Under a small drone's flight board goes a cover that carries the board and lets its sensors look down; 20,000 are needed a year. From the centre of its rim, the 32.4 × 21.4 × 1 mm board, with a 7.4 mm wide tab toward +Y and a battery socket's pins that stand out 1.1 mm under the tab's root, lies just below rim level with 1.4 mm screws at (±13.9, ±8.3) driven up from below into posts that stand on the board, and under it stand a 4.4 mm lens at (0.8, −1) down to Z = −5.6, a 4.4 × 2.4 mm range sensor, 1 mm high, at (1.2, 5.4), an upright USB-C socket, 3.26 × 8.94 mm, at (−7.2, −0.5) down to −6.5, a 0.95 mm high barometer at (8.4, 2.6) that needs a 2 mm foam squeezed to 1.35 mm, and a warm charger chip at (−7, 7.6). The cover hangs in a frame opening of 41.4 × 24.6 mm; the frame's top lies 2.2 mm below the rim, and on its long sides lie beams, also 24.6 mm apart, with 8.6 mm between their ends. The cover must meet upper walls of 35.2 × 24.2 mm, whose eight tongues, 1 mm thick, reach 1.25 mm below the rim: 3.6 mm wide at (±8, ±11.55) and 2 mm wide at (±17.05, ±8.3). It also floors a 4.9 mm wide button channel that runs out over the frame to Y = −20.3.

Along the long sides the beams leave only 0.2 mm at the rim, so the outside is 35.2 × 24.2 mm there and leans inward by 1° as it goes down. I mould it in ABS with 1.1 mm walls, 6.4 mm deep, so the USB socket ends level with the floor to within 0.1 mm.

Four corner bosses carry the board. The screw heads sink into wells from below and bear on 1.2 mm of plastic, so the screws clamp the board directly. The notch under the board's tab is still too shallow: its 2.1 mm are just the board's 1 mm and the pins' 1.1 mm, so a pin that is slightly long lifts the board off its bosses. It must go 0.3 mm deeper.

The floor has openings for most of the devices: a 5 mm hole for the lens, a slot for USB-C, a walled funnel that widens at 12° under the range sensor, and three vents under the charger. A hollow pedestal lifts the foam to the barometer; a solid one would sink.

The lower edge has R0.55 inside and R1.65 outside, which keeps the wall even. A tongue with two rails floors the button's channel. The gate is on a short side, where the frame leaves 3 mm.

The part in CadQuery (millimetres):

```python
"""Bottom cover. z = 0 is its rim."""

import math
import cadquery as cq

DRAFT = 1
CORNERS = [(-1, 1), (1, 1), (1, -1), (-1, -1)]  # signs of X and Y at the four screws
BEAM_H = 7.8
BOX_W, BOX_L, BOX_CORNER, BOX_WALL = 35.2, 24.2, 2.6, 1.1
BOX_H, COVER_H, SEAM_PLAY = 5.6, 6.4, 0.15
INSIDE_R = BOX_WALL / 2  # where the walls meet the floor
TONGUE_X, TONGUE_W, SIDE_TONGUE_W, TONGUE_H = 8, 3.6, 2, 1.5
SCREW_X = 13.9
SCREW_Y = 8.3
CLEAR_D = 1.7
WELL_D = 3.2
SCREW_SEAT = 1.2
BUTTON_W = 4.5
BUTTON_PLAY = 0.2
GUIDE_Y = -20.3
BOARD_T = 1
TAB_W = 7.4
PIN_TAILS = 1.1
USB_AT = (-7.2, -0.5)
USB_W = 8.94
USB_T = 3.26
FLOW_AT = (0.8, -1)
LENS_D = 4.4
RANGER_AT, RANGER = (1.2, 5.4), (4.4, 2.4, 1)
BARO_AT, BARO = (8.4, 2.6), (2, 2.5, 0.95)
FOAM_GAP, PEDESTAL_D = 1.35, 5.2  # the foam is squeezed by a third on the barometer
CHARGER_AT = (-7, 7.6)
VENTS, VENT_W, VENT_L, VENT_PITCH = 3, 1.2, 4.6, 2.4
# Heights above the frame's underside; the rim lies at Z_SEAM
Z_BEAM = BEAM_H
Z_DECK = 2 * BEAM_H
Z_SEAM = Z_DECK - BOX_H
Z_BOARD = Z_SEAM - BOARD_T
Z_FOAM = Z_BOARD - BARO[2] - FOAM_GAP
SCREWS = [(i * SCREW_X, j * SCREW_Y) for i, j in CORNERS]


def lean(height):
    return height * math.tan(math.radians(DRAFT))


def rounded_rect(width, length, radius):
    return cq.Sketch().rect(width, length).vertices().fillet(radius)


def tongues(play=0):
    """Eight tongues of the upper walls drop into notches of the cover."""
    return (
        cq.Workplane("XY")
        .rarray(2 * TONGUE_X, BOX_L - BOX_WALL, 2, 2)
        .rect(TONGUE_W + 2 * play, BOX_WALL + 4 * play - 0.1)
        .rarray(BOX_W - BOX_WALL, 2 * SCREW_Y, 2, 2)
        .rect(BOX_WALL + 4 * play - 0.1, SIDE_TONGUE_W + 2 * play)
        .extrude(-TONGUE_H)
    )


def screw_wells():
    """The recesses of the four screw heads, from the cover's underside."""
    depth = COVER_H - BOARD_T - SCREW_SEAT
    well = cq.Solid.makeCone(WELL_D / 2 + lean(depth), WELL_D / 2, depth)
    return (
        cq.Workplane("XY", origin=(0, 0, -COVER_H))
        .pushPoints(SCREWS)
        .eachpoint(lambda loc: well.moved(loc), True)
    )


def ranger_funnel(wall=0):
    """The window that widens from the range sensor down to the cover's underside."""
    top = -BOARD_T - RANGER[2] - 0.3
    return (
        cq.Workplane("XY", origin=(*RANGER_AT, top))
        .placeSketch(rounded_rect(RANGER[0] + 2 * wall, RANGER[1] + 2 * wall, 0.5 + wall))
        .extrude(-(COVER_H + top), taper=-12)
    )


def pedestal(wall=0):
    """The hollow boss that carries the barometer's foam; with a wall, the pocket under it."""
    height, radius = Z_FOAM - wall - Z_SEAM + COVER_H, PEDESTAL_D / 2 - wall
    return cq.Workplane(
        obj=cq.Solid.makeCone(radius + lean(height), radius, height, cq.Vector(*BARO_AT, -COVER_H))
    )


def cover_room():
    """The hollow of the cover; the board lies on the four corner bosses."""
    boss = WELL_D / 2 + BOX_WALL
    width, length = BOX_W - 2 * BOX_WALL, BOX_L - 2 * BOX_WALL
    well = (
        cq.Sketch()
        .rect(width, length)
        .rarray(2 * (SCREW_X + boss), 2 * (SCREW_Y + boss), 2, 2)
        .rect(4 * boss, 4 * boss, mode="s")
        .reset()
        .vertices("not(<X or >X or <Y or >Y)")
        .fillet(boss)
        .reset()
        .vertices("<X or >X or <Y or >Y")
        .fillet(INSIDE_R + 0.2)
    )
    lower = (
        cq.Workplane("XY", origin=(0, 0, -BOARD_T))
        .placeSketch(well)
        .extrude(-(COVER_H - BOARD_T - BOX_WALL), taper=DRAFT)
    )
    # notch for the board's tab and the battery socket's pins
    notch = cq.Workplane("XY", origin=(0, BOX_L / 2, -BOARD_T - PIN_TAILS)).box(
        TAB_W + 4 * SEAM_PLAY, 3 * BOX_WALL, BOARD_T + PIN_TAILS, centered=(True, True, False)
    )
    return (
        cq.Workplane("XY")
        .placeSketch(rounded_rect(width, length, BOX_CORNER - BOX_WALL))
        .extrude(-BOARD_T)
        .union(lower)
        .cut(pedestal())
        .faces("<Z")
        .edges()
        .fillet(INSIDE_R)
        .union(tongues(SEAM_PLAY))
        .union(notch)
    )


cover = (
    cq.Workplane("XY")
    .placeSketch(rounded_rect(BOX_W, BOX_L, BOX_CORNER))
    .extrude(-COVER_H, taper=DRAFT)
    .faces("<Z")
    .edges()
    .fillet(INSIDE_R + BOX_WALL)
    .cut(cover_room())
    .union(ranger_funnel(BOX_WALL))
    .cut(ranger_funnel())
    .cut(screw_wells())
    .cut(pedestal(BOX_WALL))
)

# the floor of the button's guide
guide_l = -GUIDE_Y - BOX_L / 2 + BOX_WALL / 2
guide = cq.Workplane("XY", origin=(0, GUIDE_Y, -BOX_WALL)).box(
    BUTTON_W + 2 * BUTTON_PLAY + 2 * BOX_WALL, guide_l, BOX_WALL, centered=(True, False, False)
)

# two rails end 0.2 above the frame, and land on it if that floor is pressed down
rail_end = Z_BEAM + BUTTON_PLAY - Z_SEAM
rails = (
    cq.Workplane("XY", origin=(0, GUIDE_Y + 0.1, rail_end))
    .rarray(BUTTON_W + BOX_WALL, 1, 2, 1)
    .box(BOX_WALL, guide_l, -BOX_WALL - rail_end, centered=(True, False, False))
)

screw_holes = cq.Workplane("XY").pushPoints(SCREWS).circle(CLEAR_D / 2).extrude(-COVER_H)

# openings for lens and USB-C socket; vents under the charger
openings = (
    cq.Workplane("XY", origin=(0, 0, -COVER_H))
    .pushPoints([FLOW_AT])
    .circle(LENS_D / 2 + 0.3)
    .pushPoints([USB_AT])
    .slot2D(USB_W + 0.5, USB_T + 0.5, 90)
    .center(*CHARGER_AT)
    .rarray(VENT_PITCH, 1, VENTS, 1)
    .slot2D(VENT_L, VENT_W, 90)
    .extrude(BOX_WALL)
)

result = cover.union(guide).union(rails).cut(screw_holes).cut(openings)
```
